- Keeps the turning head of a hand riveter where the user sets it, by drawing the joint together.
- Datum: the flat inner face of the body's front wall, and the joint's axis square to it.
- A hollow axle 15.9 mm in diameter passes through the wall. Its flange, 20 mm across, faces the wall at a distance of 1.9 mm and has to be pushed away from it with about 250 N.
- Room on the wall: 24.4 mm wide, and 52 mm long with the axle in the middle. Toward the lower end it narrows, from 12 mm off the axis, and is 20.2 mm wide from 20 mm off the axis on.
- The axle turns all the way round; the spring may stay still.
- Greased, out of reach once the tool is built, and never adjusted.
- 30,000 a year.

Only 1.9 mm lies between wall and flange, too little for a coil spring of this force. A bowed strip fits: its two ends rest on the wall and its middle carries the flange.

The strip is 1.5 mm thick and sits with 0.4 mm of bow, which together fill the gap. It is 46 mm long, most of the room, because a longer span makes the force less sensitive to small errors in height. It is 24 mm wide in the middle and narrows to 14 mm at the ends.

A 16.2 mm hole clears the axle and leaves 7.8 mm of metal beside it. Half the force at 23 mm bends that section to at most 2,875 / 2.9 = 990 MPa. Hard spring strip can stand this; 1 mm strip would see over 2,000 MPa.

The spring is stamped from hard strip and bent further than it sits, so that fitting it flattens it and makes the force. How much further is to be set by test.

The part in FreeCAD (millimetres):

```python
"""Leaf spring. Draws the head against the body with about 250 N, so that it stays where it is turned.

Drawn as it sits in the tool; the free strip is bent further.
"""

import math

import FreeCAD as App
import Part
from FreeCAD import Vector

LEAF_L, LEAF_W, LEAF_END_W, LEAF_T, LEAF_BOW, LEAF_BEND_R, LEAF_HOLE_D = 46, 24, 14, 1.5, 0.4, 15, 16.2


def both_sides(half):
    """The corners of a plan outline from those of its +y half."""
    return half + [(x, -y) for x, y in reversed(half)]


def leaf_plan():
    """The plan outline with its hole, as a tall block."""
    corners = both_sides([(-LEAF_L / 2, LEAF_END_W / 2), (-LEAF_W / 4, LEAF_W / 2), (LEAF_W / 4, LEAF_W / 2), (LEAF_L / 2, LEAF_END_W / 2)])
    points = [Vector(x, y, -10) for x, y in corners]
    block = Part.Face(Part.makePolygon(points + points[:1])).extrude(Vector(0, 0, 20))
    upright = [e for e in block.Edges if abs(e.tangentAt(e.FirstParameter).z) > 0.99]
    block = block.makeFillet(3, upright)
    return block.cut(Part.makeCylinder(LEAF_HOLE_D / 2, 20, Vector(0, 0, -10)))


crown = LEAF_BOW + LEAF_T / 2

# Side view: two straight arms that slope down from a bend in the middle
slope = math.atan2(2 * LEAF_BOW, LEAF_L)
end_z = crown - 2 * LEAF_BOW
half_t = LEAF_T / 2 / math.cos(slope)
outer_r = LEAF_BEND_R + LEAF_T
bend_z = crown - (LEAF_BEND_R + LEAF_T / 2) / math.cos(slope)
sin, cos = math.sin(slope), math.cos(slope)

top_left = Vector(-outer_r * sin, LEAF_W, bend_z + outer_r * cos)
top_right = Vector(outer_r * sin, LEAF_W, bend_z + outer_r * cos)
bottom_right = Vector(LEAF_BEND_R * sin, LEAF_W, bend_z + LEAF_BEND_R * cos)
bottom_left = Vector(-LEAF_BEND_R * sin, LEAF_W, bend_z + LEAF_BEND_R * cos)

profile = Part.Wire([
    Part.Arc(top_left, Vector(0, LEAF_W, bend_z + outer_r), top_right).toShape(),
    Part.makePolygon([
        top_right,
        Vector(LEAF_L, LEAF_W, end_z + half_t),
        Vector(LEAF_L, LEAF_W, end_z - half_t),
        bottom_right,
    ]),
    Part.Arc(bottom_right, Vector(0, LEAF_W, bend_z + LEAF_BEND_R), bottom_left).toShape(),
    Part.makePolygon([
        bottom_left,
        Vector(-LEAF_L, LEAF_W, end_z - half_t),
        Vector(-LEAF_L, LEAF_W, end_z + half_t),
        top_left,
    ]),
])
strip = Part.Face(profile).extrude(Vector(0, -2 * LEAF_W, 0))

result = strip.common(leaf_plan())
Part.show(result)
```
